Under the pad of a wafer polisher lies a replaceable plate that gives the pad its flatness. It is trued in the machine when worn.

- The 700 mm pad is glued to its top. Wafers run between radii 195 and 345 mm and need a base flat within 0.015 mm.
- The truing tool's tip travels between radii 76 and 364 mm.
- Below lies a steel disc, 700 mm across. It has a central spigot 159.9 mm wide and 3 mm high, and three 8 mm dowels that stand out 8 mm on a 200 mm circle.
- The disc's M6 threads, 8.5 mm deep, lie on circles of 200 (6), 500 (8) and 674 mm (12). Seen from above and counted anticlockwise from one radius, these circles start at 0°, 10° and 0°, and the dowels at 90°; each set is evenly spaced.
- Load: 3,340 N down and 320 N m.
- Slurry of pH 10 to 11 runs over the rim.
- The plate is lifted off from above when it is used up.
- Yearly need: 40.

A plate that is cut again and again should machine cleanly and stay flat, so I choose grey iron GJL-300, cast in sand, stress-relieved, turned, and lapped on both sides. Its rim is painted against the slurry.

The tool stops at radius 76 mm, and iron inside that would be left standing. So the plate has a 160 mm bore, which lets the tool run out by 4 mm and also centres the plate on the spigot.

It is 12.7 mm thick, and 26 countersunk M6 screws hold it flat. Some lie in the wafers' track, so all the heads are sunk below 16 mm pockets, 4 mm deep, for iron plugs that are faced with the plate. About 5 mm of iron remains under the heads.

Three 8.2 mm holes fit over the dowels. If they share the torque, each takes 320 / (3 × 0.1) = 1,070 N. The plate weighs 33 kg, so three M8 threads take eye bolts, which also jack it off the disc.

The model, in build123d:

```python
"""Lap plate."""

import math
from build123d import *

CLEAR = {3: 3.4, 4: 4.5, 5: 5.5, 6: 6.6, 8: 9, 10: 11, 12: 13.5}
PLATEN_D = 700
LAP_BORE = 160
LAP_T = 12.7
TABLE_WAYS = (130, 210, 290)
TABLE_RIM_BOLT_R = 337
LAP_BOLT_R = 100
LAP_SUNK = 4
LAP_PLUG_D = 16
DOWEL_HOLE = 8.2


def circle_of(radius, count, start=0):
    return [(radius * math.cos(a), radius * math.sin(a)) for a in (math.radians(start + 360 * k / count) for k in range(count))]


def level(z):
    return Plane.XY.offset(z)


def circles(plane, points, d):
    with BuildSketch(plane) as sketch:
        with Locations(*points):
            Circle(d / 2)
    return sketch.sketch


def disc(plane, d, bore=0):
    with BuildSketch(plane) as sketch:
        Circle(d / 2)
        if bore:
            Circle(bore / 2, mode=Mode.SUBTRACT)
    return sketch.sketch


def countersink(size, sunk=0):  # ISO 10642
    return 2.24 * size + 2 * sunk


CUT = Mode.SUBTRACT
LAP_DOWELS = circle_of(LAP_BOLT_R, 3, 90)
LAP_EYES = circle_of(LAP_BOLT_R, 3, 30)
LAP_SCREWS = circle_of(LAP_BOLT_R, 6) + circle_of(sum(TABLE_WAYS[1:]) / 2, 8, 10) + circle_of(TABLE_RIM_BOLT_R, 12)

with BuildPart() as plate:
    extrude(disc(Plane.XY, PLATEN_D, LAP_BORE), LAP_T)
    extrude(circles(Plane.XY, LAP_DOWELS, DOWEL_HOLE), LAP_T, mode=CUT)  # three dowels drive it
    extrude(circles(Plane.XY, LAP_EYES, 8), LAP_T, mode=CUT)  # for eye bolts, which also jack it off the disc below
    extrude(circles(level(LAP_T), LAP_SCREWS, LAP_PLUG_D), -LAP_SUNK, mode=CUT)
    with Locations(*[(x, y, LAP_T - LAP_SUNK) for x, y in LAP_SCREWS]):
        CounterSinkHole(CLEAR[6] / 2, countersink(6) / 2, LAP_T, 90)

result = plate.part
```
